Behind the moving ring of a compressor valve sits a part that guides the ring, stops it and carries its spring. 4,000 are needed a year.

Heights are from the seat's sealing face:
- The seat has a central recess, 14 mm wide and 1 mm deep, and an M5 screw on the axis pulls this part into it.
- Ring: 26 mm outside, 14 mm bore, 0.8 mm thick; it must lift 1.2 mm and stay centred.
- Spring: 23.2 mm outside, 0.8 mm wire, 7.4 mm long when the valve is shut.
- Air must also pass the open ring's inner edge, through 25 mm² or more.
- In suction valves three prongs reach through the seat and press the open ring against this part at 9.8 mm radius, 121 N each.
- Room: a 29 mm bore, 12 mm high. The part must not enter a 24 mm throat.
- Oily air to 200 °C, up to 900 strokes a minute.

Guiding, stopping and spring seating all share one axis, so the part is turned from 16MnCr5 in one chucking. A thin hardened case resists the ring's beat.

The 13.7 mm hub centres the ring with 0.3 mm of play and stands on the floor of the recess. The stop face is 2 mm above the seat: 0.8 for the ring and 1.2 for its lift. Grinding the hub's end sets that lift. A chamfer on the hub finds ring and recess at assembly.

The stop is 21 mm wide, so the prongs at 9.8 mm radius press over solid metal and don't bend the ring. Its side also guides the spring, which seats on a rim 8.2 mm up.

Six 4.2 mm flutes open about 26 mm of the hub's rim. Over 1.2 mm of lift that passes air through 31 mm² at the ring's bore. The rim is 26 mm across, too wide for the 24 mm throat, and the part ends 9.5 mm above the seat.

CAD program (CadQuery, mm):

```python
"""Valve guard. The seat's face is z = 0. The hub's chamfer finds the disc and the seat's recess; air passes between its lands."""

import cadquery as cq

RECESS_DEPTH = 1
DISC_T = 0.8
LIFT = 1.2
GUARD_D, GUARD_T, SPRING_SEAT, STOP_D, HUB_D, HUB_LEAD, GUARD_R = 26, 9.5, 8.2, 21, 13.7, 0.8, 0.5
FLUTE_R, FLUTE_D, FLUTES, GUARD_HOLE, SINK_D = 6.5, 4.2, 6, 5.3, 5.8

stop = DISC_T + LIFT
blank = (
    cq.Workplane("XZ")
    .moveTo(0, -RECESS_DEPTH)
    .lineTo(HUB_D / 2 - HUB_LEAD, -RECESS_DEPTH)
    .lineTo(HUB_D / 2, HUB_LEAD - RECESS_DEPTH)
    .lineTo(HUB_D / 2, stop)
    .lineTo(STOP_D / 2, stop)
    .lineTo(STOP_D / 2, SPRING_SEAT - GUARD_R)
    .tangentArcPoint((GUARD_R, GUARD_R))
    .lineTo(GUARD_D / 2, SPRING_SEAT)
    .lineTo(GUARD_D / 2, GUARD_T)
    .lineTo(0, GUARD_T)
    .close()
    .revolve(360, (0, 0, 0), (0, 1, 0))
)
guard = (
    blank
    .faces(">Z").workplane(origin=(0, 0, GUARD_T))
    .polarArray(FLUTE_R, 0, 360, FLUTES)
    .hole(FLUTE_D)
    .faces(">Z").workplane(origin=(0, 0, GUARD_T))
    .cskHole(GUARD_HOLE, SINK_D, 90)
)

result = guard
```
